The elbow of an air balancer arm needs a brake disc. It lies on a flange on the swing arm and turns with it; datum is the elbow axis and the flange's faced seat.

The seat is 140 across, with six M8 threads on a 116 mm circle, the first 30° from the stop peg's line. A bearing housing, 90 mm in diameter, stands up through the middle. The 22 mm stop peg rises through the disc's plane at radius 82. Round it, from 68 mm out, a lug 44 wide is unfaced and stands 1 mm proud.

The caliper suits a 6 mm disc. Its two 26 mm pads work at radius 138.5, its throat ends at radius 155.5, and it comes within 30° of the peg's line on either side. Brake torque is 84 N·m at 6 bar. Indoors, dry. We build 40 a year.

Thickness is settled by the caliper at 6, and 305 across covers the pads by 1 while staying 3 inside the throat. C45 is a sound steel for rubbing pads. The blank is laser-cut, then ground on both faces so that it runs between pads with little clearance, and blackened because paint would spoil the braking. So would the oil that blackening leaves, so both faces are degreased before the disc is fitted.

The stop peg and its raised lug mustn't lift the disc off its seat. A gap open to the rim clears both: its root lies 66 from the axis, 2 short of the unfaced part, and its sides run out at 24° either way. At the end of the swing the pad is still 1.5 inside the remaining metal, so the gap could hardly be wider. Its corners have a 6 radius.

The 90.4 bore slips over the housing, and six 9 mm holes take the M8 screws.

The model, in build123d:

```python
"""Elbow disc. The gap lies where the pads never come; the stop peg stands in its middle."""

from math import cos, radians, sin
from build123d import *

CLEAR = {3: 3.4, 4: 4.5, 5: 5.5, 6: 6.6, 8: 9, 10: 11, 12: 13.5, 16: 18}
WELD_GAP = 0.2
DISC_T = 6
DISC_D = 305
HOUSING_D = 90
ELBOW_PCD = 116
ELBOW_SCREWS = 6
DISC_GAP, DISC_GAP_R = 24, 66  # half angle and root radius of the gap in the elbow disc


def polar(radius, angle):
    return radius * cos(radians(angle)), radius * sin(radians(angle))


def circle_of(diameter, count, start=0):
    return [polar(diameter / 2, start + 360 * k / count) for k in range(count)]


def flange_ring(outside, bore, holes=(), hole_d=0):
    with BuildSketch() as ring:
        Circle(outside / 2)
        Circle(bore / 2, mode=Mode.SUBTRACT)
        if holes:
            with Locations(*holes):
                Circle(hole_d / 2, mode=Mode.SUBTRACT)
    return ring.sketch


with BuildPart() as disc:
    with BuildSketch() as outline:
        add(flange_ring(DISC_D, HOUSING_D + 2 * WELD_GAP, circle_of(ELBOW_PCD, ELBOW_SCREWS, 30), CLEAR[8]))
        Polygon(polar(DISC_GAP_R / cos(radians(DISC_GAP)), -DISC_GAP), polar(DISC_D, -DISC_GAP), polar(DISC_D, DISC_GAP),
                polar(DISC_GAP_R / cos(radians(DISC_GAP)), DISC_GAP), align=None, mode=Mode.SUBTRACT)
        fillet(outline.vertices().filter_by(lambda v: DISC_GAP_R - 1 < v.X and abs(v.Y) > 1), 6)
    extrude(amount=DISC_T)

result = disc.part
```
